We need the tube that joins a servo motor's two iron end brackets and holds its stator. Stations start at the front joint face; the rear face is at 373.

The steel core is 167.9 across and lies from 13 to 363. It has a keyway at the bottom, 6.3 wide, down to radius 80.8. It must not turn under 150 N m or come loose at any temperature from 20 to 115 °C, and about 400 W leaves through this part. Each bracket has a spigot 168.96 across and 8 long with an O-ring, and must end up true to the stator bore. Four 8 mm rods pass through at (80, 43.5) and quarter turns. A 5 mm pin stands 7 proud of the front bracket at (84, 32), and another of the rear one at (-84, -32).

The outside runs flush with the brackets: a 179 barrel with four flats, 180 across and 81 wide. Coolant splashes it. Yearly need: 2,000.

The section is constant and has to carry heat, so it is a 6063-T6 extrusion, sawn to length, with the 10 mm rod ways running through its ribs.

Aluminium outgrows the core by 0.0019 mm a kelvin, so a 0.1 mm press fit would be gone by about 75 °C. I bore the seat to 168 and bond the core in hot with an epoxy that cures at 150 °C. On cooling the frame closes on it by 0.25 mm, and 0.07 is left at 115 °C. A shoulder with a 165 bore stops the core at station 13. Two radial holes take 6 mm pins that run in the keyway.

Shrinking on the core distorts the ends. The registers are therefore 169, wider than the seat, and are turned with the end faces after bonding, true to the stator bore. The pin sockets are 5.5 wide and 9 deep.

The part in build123d (millimetres):

```python
"""Frame. The front joint face is on z = 0, z points to the rear and y up.

FRONT_SEAM, REAR_SEAM and PIN_STATIONS count from the motor's flange face, 65 ahead of that joint: the pin holes are at z = 205 and 345.
"""

from functools import cache
from math import hypot, radians, tan
from build123d import *

DRILL_POINT = 118
BODY, BARREL = 180, 179
FLAT_W, FLANK, EDGE_R, BLEND_R = 81, 70, 12.5, 15
LINE_SPACING, LINE_W, LINE_DEPTH = 69, 2, 0.6  # two fine grooves along each flat
FRONT_SEAM = 65
REAR_SEAM = 438
FRAME_L = REAR_SEAM - FRONT_SEAM
FRAME_BORE = 168
JOINT_D, JOINT_L = 169, 7.5  # the frame's registers are wider than the core's seat: they are bored once the core is in
ROD_SPOT = (80, 43.5)
ROD_WAY = 10
STOP_BORE, STOP_RAMP, STOP_LAND, STOP_AT = 165, 3, 1.5, 13  # the shoulder in the frame on which the core lands
PIN_D = 6
PIN_L = 8
PIN_FIT = 0.02
PIN_STATIONS = (270, 410)
DOWEL_SOCKET = (5.5, 9)
DOWEL_SPOT = (84, 32)


def slope(angle):
    return tan(radians(angle))


ROD_SPOTS = [ROD_SPOT, (-ROD_SPOT[1], ROD_SPOT[0]), (-ROD_SPOT[0], -ROD_SPOT[1]), (ROD_SPOT[1], -ROD_SPOT[0])]
FRAME_HOLES = ROD_SPOTS + [(-x, y) for x, y in ROD_SPOTS]
FRONT_DOWEL, REAR_DOWEL = DOWEL_SPOT, (-DOWEL_SPOT[0], -DOWEL_SPOT[1])  # so the frame fits one way round only


def section(points):
    """Half section for a revolve: (radius, z), or (radius, z, corner radius)."""
    with BuildSketch() as half:
        Polygon(*[p[:2] for p in points], align=None)
        for r, z, *corner in points:
            if corner:
                fillet(half.vertices().sort_by_distance((r, z, 0))[0], corner[0])
    return Plane.XZ * half.sketch


def plain_hole(d, depth):
    """A blind hole with the drill's point; the mouth is on z = 0."""
    with BuildPart() as hole:
        revolve(section([(0, 1), (d / 2, 1), (d / 2, -depth), (0, -depth - d / 2 / slope(DRILL_POINT / 2))]), Axis.Z)
    return hole.part


@cache
def body_outline(grow=0):
    """The body's section, a given amount larger all round."""
    half, barrel, edge = BODY / 2 + grow, BARREL / 2 + grow, EDGE_R + grow
    top, depth = FLAT_W / 2 + edge * slope(FLANK / 2), BODY / 6
    with BuildSketch() as outline:
        Circle(barrel)
        with PolarLocations(0, 4):
            Polygon((half, -top), (half, top), (half - depth, top + depth / slope(FLANK)), (half - depth, -top - depth / slope(FLANK)), align=None)
        roots = outline.vertices().filter_by(lambda v: hypot(v.X, v.Y) < barrel + 1)
        fillet(roots, BLEND_R - grow)
        fillet(outline.vertices().filter_by(lambda v: max(abs(v.X), abs(v.Y)) > half - 0.01), edge)
    return outline.sketch


def frame_outline():
    with BuildSketch() as outline:
        add(body_outline())
        with PolarLocations(BODY / 2, 4):
            with Locations((0, -LINE_SPACING / 2), (0, LINE_SPACING / 2)):
                Polygon((0, LINE_W / 2), (-LINE_DEPTH, 0), (0, -LINE_W / 2), align=None, mode=Mode.SUBTRACT)
    return outline.sketch


def frame_mouth(d, face, way):
    """The lead-in of a bore in the frame."""
    return [(d / 2 + 0.7, face), (d / 2, face + way * 1.5)]


FRAME_REGISTERS = [[*frame_mouth(JOINT_D, face, way), (JOINT_D / 2, face + way * JOINT_L), (FRAME_BORE / 2, face + way * (JOINT_L + JOINT_D - FRAME_BORE))]
                   for face, way in ((0, 1), (FRAME_L, -1))]
FRAME_STOP = [(FRAME_BORE / 2, STOP_AT - STOP_LAND - STOP_RAMP), (STOP_BORE / 2, STOP_AT - STOP_LAND), (STOP_BORE / 2, STOP_AT), (FRAME_BORE / 2, STOP_AT)]

with BuildPart() as frame:
    extrude(frame_outline(), FRAME_L)
    revolve(section([(0, 0), *FRAME_REGISTERS[0][:-1], *FRAME_STOP[1:], *FRAME_REGISTERS[1][::-1], (0, FRAME_L)]), Axis.Z, mode=Mode.SUBTRACT)
    with Locations(*FRAME_HOLES):
        Hole(ROD_WAY / 2)
    with Locations(*[Location((0, -BODY / 2, y - FRONT_SEAM), (90, 0, 0)) for y in PIN_STATIONS]):
        Hole((PIN_D - PIN_FIT) / 2, PIN_L)
    with Locations(Location(FRONT_DOWEL, (180, 0, 0)), (*REAR_DOWEL, FRAME_L)):
        add(plain_hole(*DOWEL_SOCKET), mode=Mode.SUBTRACT)

result = frame.part
```
